Five leads leave a motor's winding through a window in a cast aluminium web, and must not chafe on it or shift. Design what fills the window.

Datum: the web's winding side, on the shaft axis; angles as seen from the shaft end. The web is 4 mm thick. The window follows an arc of radius 32 from 46° to 134°, is 13 mm wide with round ends, and widens by 5° a side toward the far face.

Three phase leads of Ø2.2 pass at radius 31, at 48°, 62° and 76°. Two sensor leads of Ø1.2 pass together at radius 29.6, at 102°. All have connectors or crimped contacts on their ends before they get here, so they can't be threaded through a closed hole.

Soldered wire ends lie 3.2 mm in front of the web. Temperature up to 140 °C, with vibration. 3,000 a year.

Silicone stands 140 °C and is soft enough to be pressed in by hand, so the grommet is moulded in it. The tool parts under the lip.

The body is 14 mm wide for a 13 mm window: 0.5 mm of squeeze on each side at the front. The window widens toward the back and the body narrows by 1°, yet a little squeeze is left at the far face. The body is as deep as the web, 4 mm. A lip, 1.5 mm all round and 1.5 mm thick, stops it on the winding side and stays 1.7 mm clear of the wire ends.

Each phase lead has a hole of its own diameter, and the sensor pair shares one of Ø2.4. From every hole a slit opens toward the shaft, so leads with connectors on them are laid in sideways. The slits are about half as wide as the leads, 1.2 mm for each phase lead and 0.6 mm for the sensor pair: the silicone gives way as a lead is pushed in, and the lead then stays in its hole. At 1.2 mm the sensor pair's slit would be as wide as its leads, and they could slide 3.5 mm toward the shaft and chafe on the window's aluminium edge.

The part in OpenSCAD (millimetres):

```openscad
// Lead grommet. Takes the leads sideways through its slits, is squeezed into the web's window, grips them and keeps them off the casting's edge

$fn = 96;

WEB_T = 4;
WINDOW_R = 32;
WINDOW_W = 13;
WINDOW_ARC = [46, 88];
GROMMET_LIP = 1.5;
GROMMET_SQUEEZE = 1;
GROMMET_SLIT = 1.2;
SENSOR_SLIT = 0.6;  // half as wide as a sensor lead, so that the pair stays in its hole
FEED_R = 31;
FEED_ANGLES = [76, 62, 48];  // the sequence U, V, W turns the shaft clockwise, seen from its end: IEC 60034-8
SENSOR_EXIT = [29.6, 102];  // radius and angle at which the two sensor leads pass
POWER_LEAD_D = 2.2;  // 1.5 mm2
SENSOR_LEAD_D = 1.2;  // PTFE in glass-silicone sleeving
TAPER = 1;

function polar(r, degrees) = [r * cos(degrees), r * sin(degrees)];

// Outline of an arc-shaped slot of width w, counterclockwise
function slot_arc(r, start, size, w, n = 64, m = $fn / 2) = concat(
    [for (i = [0:n]) polar(r + w / 2, start + size * i / n)],
    [for (i = [1:m - 1]) polar(r, start + size) + polar(w / 2, start + size + 180 * i / m)],
    [for (i = [0:n]) polar(r - w / 2, start + size * (1 - i / n))],
    [for (i = [1:m - 1]) polar(r, start) + polar(w / 2, start + 180 + 180 * i / m)]
);

function window(w) = slot_arc(WINDOW_R, WINDOW_ARC[0], WINDOW_ARC[1], w);

module lip() {
    linear_extrude(GROMMET_LIP)
        polygon(window(WINDOW_W + 2 * GROMMET_LIP));
}

// Narrows downwards from the lip
module plug() {
    w = WINDOW_W + GROMMET_SQUEEZE;
    bottom = window(w - 2 * WEB_T * tan(TAPER));
    top = window(w);
    n = len(top);
    polyhedron(
        points = concat(
            [for (p = bottom) [p[0], p[1], -WEB_T]],
            [for (p = top) [p[0], p[1], 0]]
        ),
        faces = concat(
            [[for (i = [0:n - 1]) i]],
            [[for (i = [0:n - 1]) 2 * n - 1 - i]],
            [for (i = [0:n - 1]) [i, n + i, n + (i + 1) % n, (i + 1) % n]]
        )
    );
}

module lead_cut(r, angle, d, slit) {
    rotate(angle) translate([r, 0, 0]) {
        cylinder(d = d, h = 3 * WEB_T, center = true);
        translate([-WINDOW_W, -slit / 2, -1.5 * WEB_T])
            cube([WINDOW_W, slit, 3 * WEB_T]);
    }
}

difference() {
    union() {
        lip();
        plug();
    }
    for (angle = FEED_ANGLES)
        lead_cut(FEED_R, angle, POWER_LEAD_D, GROMMET_SLIT);
    lead_cut(SENSOR_EXIT[0], SENSOR_EXIT[1], 2 * SENSOR_LEAD_D, SENSOR_SLIT);
}
```
